In our fuse link a loaded wire holds back the trip pin. Design the piece that anchors this wire and joins it electrically to a resistance coil.

Datum: the underside of a steatite washer, with up being towards the pin. The wire ends in a plug, 4 mm across, from 8 mm below the datum to 10 mm above. Its 1 mm head stands 0.4 mm below the plug. A solder sleeve, 0.2 mm thick, surrounds the plug and melts at 235 °C. The plug must then leave upward, into a sand-free housing that begins 9.9 mm above the datum.

The wire pulls up with 80 N, and the washer takes it. Going up, your part passes the washer's 6.4 mm hole, a silicone grommet with a 5.6 mm hole, which must seal on it, and an 8.5 mm hole in a metal seat that it must not touch.

The coil's lead, 0.5 mm wire, ends on the axis 15 mm below the datum and runs straight down for 9 mm. It must stay attached when the solder melts. Dry sand surrounds all this, in a 22 mm bore. 20,000 a year.

Two joints meet here: one must let go at 235 °C and the other must not. So the plug is soldered in, and the coil's lead is crimped.

I turn the part from nickel silver bar, which takes solder well and keeps its strength at that heat. The bore is 4.4 mm, the plug plus 0.2 mm of solder all round. The solder carries 80 N / (π x 4 x 18 mm) = 0.35 MPa. The drill goes 21 mm deep, which leaves room for the wire's head below the plug.

The neck is 6 mm across. It clears the washer by 0.2 mm a side, stretches the grommet by 0.4 mm and stays 1.25 mm off the metal seat. At 10 mm long it opens inside the housing, so the freed plug never meets sand. Below it an 8 mm sleeve forms the shoulder that bears on the washer, at 80 N / 18 mm² = 4.4 MPa.

A 2.4 mm barrel with a 0.8 mm bore takes the lead and is squeezed over 3 mm of its length. Some 3 mm of solid metal between the two bores keeps sand and damp out of the housing.

The model, in OpenSCAD:

```openscad
// Wire connector. Blind sleeve for the release plug. Its shoulder, at z = 0, bears on the washer, and its barrel is crimped on the coil's lead.

$fn = 96;
eps = 0.01;

drill_angle = 118;
wire_d = 0.5;
plug_d = 4;
solder_t = 0.2;

sleeve_d = 8;
sleeve_l = 13;
neck_d = 6;
neck_l = 10;
sleeve_depth = 21;
sleeve_chamfer = 0.2;

barrel_d = 2.4;
barrel_l = 7;
barrel_bore = 0.8;
barrel_depth = 5;
crimp_l = 3;
crimp_bite = 0.08;  // the barrel's grip on the coil is drawn as an overlap

sleeve_bore = plug_d + 2 * solder_t;
coil_wire = wire_d;

crimped = true;

foot = -sleeve_l - barrel_l;
closed = coil_wire - crimp_bite;


module ring(outer, inner, height) {
    linear_extrude(height)
        difference() {
            circle(d = outer);
            circle(d = inner);
        }
}

// The room that a twist drill leaves, from z = 0 down to its point.
module drilling(d, depth) {
    rotate_extrude()
        polygon([
            [0, eps],
            [0, -depth],
            [d / 2, d / 2 / tan(drill_angle / 2) - depth],
            [d / 2, eps]
        ]);
}

module blank() {
    rotate_extrude()
        polygon([
            [0, foot],
            [barrel_d / 2 - sleeve_chamfer, foot],
            [barrel_d / 2, foot + sleeve_chamfer],
            [barrel_d / 2, -sleeve_l],
            [sleeve_d / 2, -sleeve_l],
            [sleeve_d / 2, 0],
            [neck_d / 2, 0],
            [neck_d / 2, neck_l - sleeve_chamfer],
            [neck_d / 2 - sleeve_chamfer, neck_l],
            [0, neck_l]
        ]);
}

module sleeve() {
    difference() {
        blank();
        translate([0, 0, neck_l])
            drilling(sleeve_bore, sleeve_depth);
        translate([0, 0, foot])
            rotate([180, 0, 0])
                drilling(barrel_bore, barrel_depth + barrel_bore);
    }
}

if (crimped) {
    crimp_z = foot + (barrel_depth - crimp_l) / 2;
    difference() {
        union() {
            sleeve();
            translate([0, 0, crimp_z])
                ring(barrel_d, closed, crimp_l);
        }
        translate([0, 0, crimp_z])
            ring(sleeve_d, sqrt(pow(barrel_d, 2) - pow(barrel_bore, 2) + pow(closed, 2)), crimp_l);
    }
} else {
    sleeve();
}
```
